- Ties a robot body's four uprights together and carries door drive, head and electronics. Datum: robot axis, x left, y rearward, mm.
- Uprights, M5: (±156,-20), (±154,85).
- Door shaft (163,-95): hub 28, three M4 on 37 circle. Link pivot M6 (70,-60); screw access 16 at (-125,-68).
- Buffers M6: (-70.5,-49.8), (117.2,-114.1). Switches M8 x 1 (fine): (-100.2,-59.5), (91.7,-84.6).
- Lock, body 25: (88,-18); M4 (101.6,-4.7), (74.4,-31.3).
- Motor slide M4: x 82.4 and 176.4, y 20.5 and 62.5.
- M4: shells (±179,-55), (±179,105), (±45,152); head (±88,-112), (±74,130); collar (±105,-127); cameras (±20,-139).
- Electronics M3: corners of a 130 x 80 rectangle centred on (-45,2); (-117,52), (-117,144), (±28,134), (-32,70), (68,70), (±19,108).
- Cables: 24 x 42 at (-158,30); 12 at (160,-58); sides at (±181,-8).
- Belt pull 377 N, shaft to motor. 2,000 yearly.

Forty threads share one level, so a flat plate that can be tapped is the simplest answer: 4 mm 6061-T6, laser-cut, then drilled and tapped in a jig. The threads spare nuts under the plate, which couldn't be reached once the body is closed.

The plate is 372 mm wide and runs from y = -136 to 166. Only the cameras need more, so a tongue 80 mm wide carries on to y = -154. Front corners have a 40 mm radius and rear ones 60 mm, to follow a rounded body.

Shaft and motor stand on the same piece, so the belt's 377 N runs mostly in the plate's plane, where it's stiffest, and doesn't rack the uprights. Buffers, switches and lock share that jig-drilled datum too, which keeps the door's end positions true to its pivots.

The side cables lie in open notches in the edge; the main bundle has a closed slot with rounded corners.

The part in FreeCAD (millimetres):

```python
"""Top plate."""

import math
import FreeCAD as App
import Part
from FreeCAD import Vector

SIDES = (1, -1)
CLEAR = {3: 3.4, 4: 4.5, 5: 5.5, 6: 6.6}  # clearance holes; tapped holes are drawn at the thread's diameter


def four(x, y):
    return [(i * x, j * y) for i in SIDES for j in SIDES]


def pair(x, y):
    return [(x, y), (-x, y)]


def about(centre, points, turn=0):
    """Points of a part that stands at centre, turned about z."""
    c, s = math.cos(math.radians(turn)), math.sin(math.radians(turn))
    return [(centre[0] + x * c - y * s, centre[1] + x * s + y * c) for x, y in points]


def ring(centre, radius, count, start=0):
    return [about(centre, [(radius, 0)], start + k * 360 / count)[0] for k in range(count)]


def heading(a, b):
    return math.degrees(math.atan2(b[1] - a[1], b[0] - a[0]))


BUFFER_D = 14
BRACKET_SCREW = 16
TRUNK_AT = (-158, 30)
TRUNK = (24, 42)
BOARD_EDGE = 5
HEAD_AT, HEAD_BOARD = (-45, 2), (140, 90)
SIDE_LUG_X = 179
SIDE_LUG_Y = (-55, 105)
REAR_SCREW_X, REAR_SEAT_Y = 45, (216, 168)
TRIM_SCREWS = pair(105, -127)
PLATE_T = 4
TOP_PLATE = (372, -136, 166)
BAY_W = 290
BAY_Y = (-139, 155)
BAY_WALL = 3
BAY_DRAFT = 1
UPRIGHT = 20
UPRIGHT_Y = (-20, 85)
SHAFT_AT = (163, -95)
ELBOW_AT = (88, -18)
DRIVEN_PIN = (-25, -108)
IDLE_AT = (70, -60)
IDLE_PIN = (-125, -68)
DOOR_SWING = 120
LINK_W = 18
HOUSING_HUB = 28
HOUSING_PCD = 37
HOUSING_SCREWS = ring(SHAFT_AT, HOUSING_PCD / 2, 3, 180)
BELT_C = 129.96
BELT_WAY = 105
MOTOR_AT = about(SHAFT_AT, [(BELT_C, 0)], BELT_WAY)[0]
SLIDE_SCREWS = [(x, y) for x in (47, -47) for y in (-10, 32)]
BOLT_BODY = (25, 43)
BOLT_HOLES = pair(19, 0)
BOLT_TURN = heading(SHAFT_AT, ELBOW_AT) - 90  # its screws stand in line with the door's pull
DOOR_ENDS = (0, DOOR_SWING)
DOOR_STOP_R = (140, 70)
DOOR_SWITCH_R = (170, 32)
SWITCH_LAP = 1.5
DOOR_LEAD_AT, DOOR_LEAD_D, POD_LEAD_AT = (160, -58), 12, (181, -8)
SERVICE_Y = 130
HEAD_POSTS = [(x, y, 35) for x, y in pair(88, -112)] + [(x, y, 70) for x, y in pair(74, SERVICE_Y)]
CAMERA_Y = -154
CAMERA_FEET = pair(20, -139)
SPEAKER_AT, SPEAKER_HOLES, ROUTER_AT, ROUTER_TURN, ROUTER_HOLES = (0, 148), pair(28, -14), (-117, 98), 90, pair(46, 0)
USB_AT, USB_HOLES, COUPLER_AT, COUPLER_HOLES = (18, 70), pair(50, 0), (0, 108), pair(19, 0)


def bay_side(y):
    """How far the liner's outer wall stands from the centre line."""
    return BAY_W / 2 + BAY_WALL - (y - BAY_Y[0]) * math.tan(math.radians(BAY_DRAFT))


def from_pivot(point, pivot):
    return (point[0] - pivot[0], point[1] - pivot[1])


def idle_heading(door):
    """The way that the idle links point when the door shaft has turned so far."""
    pin = about(SHAFT_AT, [from_pivot(DRIVEN_PIN, SHAFT_AT)], door)[0]
    link, reach, tab = math.dist(IDLE_AT, IDLE_PIN), math.dist(IDLE_AT, pin), math.dist(DRIVEN_PIN, IDLE_PIN)
    return heading(IDLE_AT, pin) - math.degrees(math.acos((link ** 2 + reach ** 2 - tab ** 2) / (2 * link * reach)))


def board_holes(size):
    return four(size[0] / 2 - BOARD_EDGE, size[1] / 2 - BOARD_EDGE)


UPRIGHTS = [about((side * bay_side(y), y), [(UPRIGHT / 2, 0)], 90 - side * (90 - BAY_DRAFT))[0] for side in SIDES for y in UPRIGHT_Y]
TOP_BRACKETS = [(p, 90) for p in pair(REAR_SCREW_X, REAR_SEAT_Y[1])]
DOOR_STOPS, DOOR_SWITCHES = [[about(IDLE_AT, [(r, -side * aside)], idle_heading(door))[0] for door, side, r in zip(DOOR_ENDS, SIDES, radii)]
                             for radii, aside in ((DOOR_STOP_R, (LINK_W + BUFFER_D) / 2), (DOOR_SWITCH_R, LINK_W / 2 - SWITCH_LAP))]
LOCK_SCREWS = about(ELBOW_AT, BOLT_HOLES, BOLT_TURN)


def feet(brackets, screws=((-BRACKET_SCREW, 0),)):
    return [screw for p, turn in brackets for screw in about(p, screws, turn)]


def rounded(corners, z=0):
    """A face parallel to the XY plane through (x, y, corner radius)."""
    points = [Vector(x, y, z) for x, y, _ in corners]
    arcs = []
    for i, (x, y, radius) in enumerate(corners):
        p = points[i]
        u = (points[i - 1] - p).normalize()
        v = (points[(i + 1) % len(points)] - p).normalize()
        half_angle = u.getAngle(v) / 2
        reach = radius / math.tan(half_angle)
        middle = p + (u + v).normalize() * (radius / math.sin(half_angle) - radius)
        arcs.append((p + u * reach, middle, p + v * reach))
    edges = []
    for i, arc in enumerate(arcs):
        edges.append(Part.Arc(*arc).toShape())
        edges.append(Part.LineSegment(arc[2], arcs[(i + 1) % len(arcs)][0]).toShape())
    return Part.Face(Part.Wire(edges))


def slot(centre, size, radius):
    """A cutter with rounded corners, through the plate."""
    x, y = size[0] / 2, size[1] / 2
    corners = about(centre, [(x, -y), (x, y), (-x, y), (-x, -y)])
    return rounded([(*c, radius) for c in corners], -1).extrude(Vector(0, 0, PLATE_T + 2))


def holes(points, d):
    """Cutters for round holes through the plate."""
    return [Part.makeCylinder(d / 2, PLATE_T + 2, Vector(x, y, -1)) for x, y in points]


def linkage_holes():
    return (holes([SHAFT_AT], HOUSING_HUB + 0.2)
            + holes(HOUSING_SCREWS, 4)
            + holes([IDLE_AT], 6)
            + holes([IDLE_PIN], 16)  # lets the idle link's screw and its driver through
            + holes(UPRIGHTS, CLEAR[5]))


def module_holes():
    return about(ROUTER_AT, ROUTER_HOLES, ROUTER_TURN) + about(SPEAKER_AT, SPEAKER_HOLES) + about(USB_AT, USB_HOLES) + about(COUPLER_AT, COUPLER_HOLES)


half, front, back = TOP_PLATE[0] / 2, *TOP_PLATE[1:]
plate = rounded([(half, front, 40), (half, back, 60), (-half, back, 60), (-half, front, 40), (-40, front, 4), (-40, CAMERA_Y, 6), (40, CAMERA_Y, 6), (40, front, 4)])
plate = plate.extrude(Vector(0, 0, PLATE_T))

cutters = [slot(p, (20, 22), 4) for p in pair(POD_LEAD_AT[0] + 6, POD_LEAD_AT[1])]  # for the pods' and belts' leads
cutters += linkage_holes()
cutters.append(slot(TRUNK_AT, TRUNK, 8))
cutters += holes([DOOR_LEAD_AT], DOOR_LEAD_D)
cutters += holes(DOOR_STOPS, 6)
cutters += holes(DOOR_SWITCHES, 8)
cutters += holes([ELBOW_AT], BOLT_BODY[0] + 0.3)
cutters += holes(about(MOTOR_AT, SLIDE_SCREWS) + LOCK_SCREWS, 4)
cutters += holes([p for y in SIDE_LUG_Y for p in pair(SIDE_LUG_X, y)] + [p[:2] for p in HEAD_POSTS] + feet(TOP_BRACKETS) + CAMERA_FEET + TRIM_SCREWS, 4)
cutters += holes(about(HEAD_AT, board_holes(HEAD_BOARD)) + module_holes(), 3)

result = plate.cut(cutters)
Part.show(result)
```
